Across an outdoor robot's frame, this beam holds a steered wheel unit under each end and hands its load to four 30 mm uprights, 145 mm either side of the middle and 110 mm apart in pairs. From the beam's middle, each unit's flat top, 96 mm wide like the body under it, has its steering axis at 308 mm under a 30 mm seal, M6 threads at 228 and 345 mm (±39 mm across), 5 mm dowels at 242 mm (±40), M4 screw heads at 224 mm (±25), and a 64 mm motor with a side plug rising at 257 mm. Frame tubes cross 4 mm above that top at the uprights, a 228 mm wide battery passes 37 mm below it, and splash guards screw on either side at 230 and 312 mm, 25 mm down; each wheel brings 490 N upward and 245 N sideways at the ground, 428 mm below, and 120 beams are needed yearly.

Only 4 mm is free above the units, so the strength has to hang downward. I bend 2.66 mm S355 sheet into a channel, open below, 110 mm wide to fit between the uprights and 710 mm long.

The flanges are 45 mm deep at the ends. Over the middle 244 mm they are cut back to 30 mm, which clears the battery by 10 mm; at full depth they would foul it by 5 mm.

That middle, with its 50 mm wide slot, is the weakest section, at about 1,220 mm³. Wheel load and side force make 80 + 105 = 185 N m. Even if the uprights took none of it, the stress would be about 150 MPa.

Laser cutting gives all openings in one go. The motor has 1 mm of room all round and a slot for its plug. The guards' M4 threads are tapped straight into the flanges.

CAD program (FreeCAD, mm):

```python
"""Axle beam. A channel, open below, with a steering unit at each end whose servo comes up through it. Its flanges are cut back where the battery passes."""

import FreeCAD as App
import Part
from FreeCAD import Vector

BEAM_T = 2.66
BEND_R = 4
CLEAR = {3: 3.4, 4: 4.5, 5: 5.5, 6: 6.6, 8: 9}
SIDES = (-1, 1)
TRACK = 616
MODULE = 1.5
GEAR_TEETH = 51
PINION_TEETH = 17
BEAM_Z = 428
HOUSING_SCREWS = [(s * 39, y) for s in SIDES for y in (-37, 80)]
DOWEL, DOWEL_SPOTS, GEAR_LID_SCREWS = (5, 16), [(s * 40, 66) for s in SIDES], [(s * 25, 84) for s in SIDES]
SERVO_D = 64
PINION_Y = MODULE * (GEAR_TEETH + PINION_TEETH) / 2
BEAM_W, BEAM_L, BEAM_FLANGE, BEAM_WAIST, GROMMET_HOLE = 110, 710, 45, (244, 30), 25
GUARD_SCREW_Y = (230, 312)
GUARD_SCREW_Z = 403

# Cutters for the web start below it and end above it
CUT_Z, CUT_H = -1, BEAM_T + 2


def rounded(box, radius, where):
    """Fillets the edges of a box whose middles pass the test."""
    return box.makeFillet(radius, [e for e in box.Edges if where(e.CenterOfMass)])


def slot(y1, y2, width):
    """A slot cutter along y, between the centres of its ends."""
    r = width / 2
    a, b = Vector(r, y1, CUT_Z), Vector(r, y2, CUT_Z)
    c, d = Vector(-r, y2, CUT_Z), Vector(-r, y1, CUT_Z)
    wire = Part.Wire([
        Part.LineSegment(a, b).toShape(),
        Part.Arc(b, Vector(0, y2 + r, CUT_Z), c).toShape(),
        Part.LineSegment(c, d).toShape(),
        Part.Arc(d, Vector(0, y1 - r, CUT_Z), a).toShape(),
    ])
    return Part.Face(wire).extrude(Vector(0, 0, CUT_H))


def hole(x, y, d):
    return Part.makeCylinder(d / 2, CUT_H, Vector(x, y, CUT_Z))


MODULE_HOLES = [(x, y, CLEAR[6]) for x, y in HOUSING_SCREWS] + [(x, y, DOWEL[0] + 0.2) for x, y in DOWEL_SPOTS]

# Channel with its two bends
outer = Part.makeBox(BEAM_W, BEAM_L, BEAM_FLANGE, Vector(-BEAM_W / 2, -BEAM_L / 2, BEAM_T - BEAM_FLANGE))
outer = rounded(outer, BEND_R + BEAM_T, lambda c: abs(c.y) < 0.01 and c.z > 0)
inner = Part.makeBox(BEAM_W - 2 * BEAM_T, BEAM_L + 20, BEAM_FLANGE + 10, Vector(-BEAM_W / 2 + BEAM_T, -BEAM_L / 2 - 10, -BEAM_FLANGE - 10))
inner = rounded(inner, BEND_R, lambda c: abs(c.y) < 0.01 and c.z > -1)
part = outer.cut(inner)

# Opening for a steering unit
servo_l = SERVO_D + 30
servo_slot = Part.makeBox(20, servo_l, CUT_H, Vector(-10, PINION_Y - servo_l / 2, CUT_Z))
servo_slot = rounded(servo_slot, 5, lambda c: abs(c.z - CUT_Z - CUT_H / 2) < 0.01)
opening = hole(0, PINION_Y, SERVO_D + 2).multiFuse([servo_slot, slot(0, PINION_Y, GROMMET_HOLE + 8)]).removeSplitter()
cutters = [opening] + [hole(x, y, d) for x, y, d in MODULE_HOLES + [(x, y, CLEAR[8]) for x, y in GEAR_LID_SCREWS]]
for turn in (0, 180):
    for cutter in cutters:
        placed = cutter.translated(Vector(0, -TRACK / 2, 0)).rotated(Vector(0, 0, 0), Vector(0, 0, 1), turn)
        part = part.cut(placed)
part = part.cut(slot(-75, 75, 50))

# Waist in the flanges
waist = Part.makeBox(2 * BEAM_W, BEAM_WAIST[0], BEAM_FLANGE, Vector(-BEAM_W, -BEAM_WAIST[0] / 2, BEAM_T - BEAM_WAIST[1] - BEAM_FLANGE))
waist = rounded(waist, 10, lambda c: abs(c.x) < 0.01 and abs(c.y) > 1)
part = part.cut(waist)

# Guard threads, through both flanges
for s in SIDES:
    for y in GUARD_SCREW_Y:
        part = part.cut(Part.makeCylinder(4 / 2, BEAM_W + 4, Vector(-BEAM_W / 2 - 2, s * y, GUARD_SCREW_Z - BEAM_Z), Vector(1, 0, 0)))

result = part.removeSplitter()
Part.show(result)
```
